A kick at the robot's low front window must not reach the sensors behind it. Design what stops the pane.

Heights are from the top of the 6 mm base plate, depths from the pane's rear face, widths from the centreline. The pane is 285 wide and leans back 1.2 degrees. Two screw heads stand 2.4 behind it at 135 either side, 101 high. The plate is cut back to 13 behind the pane over a width of 330. It can take M6 threads 28 behind the pane, at 45 and 150 either side.

A depth camera looks out at height 59, 124 wide, its face 13 behind the pane; its bracket stands on the plate from 40 behind the pane. Two beams cross just behind the pane about 105 either side, 82 high.

The load is 500 N straight back, at height 111 on the centreline. Indoors, 60 a year.

The load wants a short, stiff wall with a large hole in it. Bent sheet does that in one piece: 4 mm 5052-H32, which takes the bends, laser-cut and folded to a foot, a wall and a lip.

The wall is 370 wide and follows the pane's lean, 1 mm behind it, so the pane touches it before bending far. The sight opening is 226 x 82 and clears camera and beams. It leaves a 72 mm bar on each side. At the opening's lower edge the kick has a lever of about 87 mm, so 43 N m. Two bars of 72 x 4 have a section modulus of 384 mm³, which gives about 112 MPa against a yield near 193.

The strip above the opening would be weak alone, so the top is folded back into a lip 20 deep. Two 10 mm holes clear the pane's screw heads. The foot reaches 10 mm behind its four M6 screws, to give them a lever against tipping.

CAD program (CadQuery, mm):

```python
"""Window backing. Takes a push on the front pane into the base plate, past the depth camera and the two beams.

The origin is on the floor under the robot's middle, and the front is -y. The base plate's top is at z = 106, where the pane's rear face is at y = -438.
"""

import math
import cadquery as cq

CLEAR = {3: 3.4, 4: 4.5, 5: 5.5, 6: 6.6, 8: 9}  # clearance holes, by thread


def sin(degrees):
    return math.sin(math.radians(degrees))


def cos(degrees):
    return math.cos(math.radians(degrees))


def grid(dx, dy, x=0, y=0):
    """The corners of a rectangle dx by dy about (x, y)."""
    return [(x + i * dx / 2, y + j * dy / 2) for j in (-1, 1) for i in (-1, 1)]


SKIRT_Z = 60
BASE_Y = 461
BASE_DRAFT = 1.2
WINDOW_W, WINDOW_H, WINDOW_Z = 235, 125, 155
WINDOW_DEEP = 17
WINDOW_SCREWS = grid(WINDOW_W + 36, WINDOW_H - 20)
WINDOW_T = 5
BASE_FRONT = cq.Plane((0, -BASE_Y, SKIRT_Z), (1, 0, 0), (0, -cos(BASE_DRAFT), sin(BASE_DRAFT)))
PLATE_Z = 100
PLATE_T = 6
PLATE_TOP = PLATE_Z + PLATE_T
BACKING_W, BACKING_T, BACKING_GAP, BACKING_TOP, BACKING_LIP, BACKING_HEEL = 370, 4, 1, 78, 20, -400
BACKING_R = 5
BACKING_AT = cq.Plane(
    BASE_FRONT.toWorldCoords((0, WINDOW_Z - SKIRT_Z, -WINDOW_DEEP - WINDOW_T - BACKING_GAP)),
    BASE_FRONT.xDir,
    BASE_FRONT.zDir,
)
BACKING_FEET, SIGHT_W, SIGHT_H, SIGHT_UP = [(x, -410) for x in (-150, -45, 45, 150)], 226, 82, 16
BACKING_FOOT_Z = PLATE_TOP + BACKING_T / 2
BACKING_CORNERS = [BACKING_AT.toWorldCoords((0, up, -back)) for up, back in (
    (BACKING_FOOT_Z - BACKING_AT.origin.z, BACKING_T / 2), (BACKING_TOP - BACKING_T / 2, BACKING_T / 2), (BACKING_TOP - BACKING_T / 2, BACKING_LIP))]
BACKING_FOLD = [(BACKING_HEEL, BACKING_FOOT_Z), (BACKING_CORNERS[0].y, BACKING_FOOT_Z), *((p.y, p.z) for p in BACKING_CORNERS[1:])]


def section(fold, t):
    """The sharp-cornered outline of a sheet, t thick, whose middle runs through the fold's corners."""
    corners = [cq.Vector(*p) for p in fold]
    legs = [(q - p).normalized() for p, q in zip(corners, corners[1:])]
    normals = [cq.Vector(-d.y, d.x) for d in legs]
    mitres = [(m + n) * (t / 2 / (1 + m.dot(n))) for m, n in zip(normals[:1] + normals, normals + normals[-1:])]
    outside = [p + m for p, m in zip(corners, mitres)]
    inside = [p - m for p, m in zip(corners, mitres)]
    return [(p.x, p.y) for p in outside + inside[::-1]]


backing = cq.Workplane("YZ").polyline(section(BACKING_FOLD, BACKING_T)).close().extrude(BACKING_W / 2, both=True)

# from the front, the first two edges are outside the bends and the next two inside
backing = backing.edges("|X").sort(lambda e: e.Center().y)[2:4].fillet(BACKING_R)
backing = backing.edges("|X").sort(lambda e: e.Center().y)[0:2].fillet(BACKING_R + BACKING_T)

openings = (
    cq.Sketch()
    .push([(0, SIGHT_UP)])
    .rect(SIGHT_W, SIGHT_H)
    .reset()
    .vertices()
    .fillet(8)
    .reset()
    .push(WINDOW_SCREWS[2:])  # room for the heads of the pane's upper screws
    .circle(5)
    .reset()
)
backing = backing.cut(cq.Workplane(BACKING_AT).placeSketch(openings).extrude(2 * BACKING_T, both=True))

backing = backing.cut(
    cq.Workplane("XY", origin=(0, 0, PLATE_TOP))
    .pushPoints(BACKING_FEET)
    .circle(CLEAR[6] / 2)
    .extrude(3 * BACKING_T / 2, both=True)
)

result = backing
```
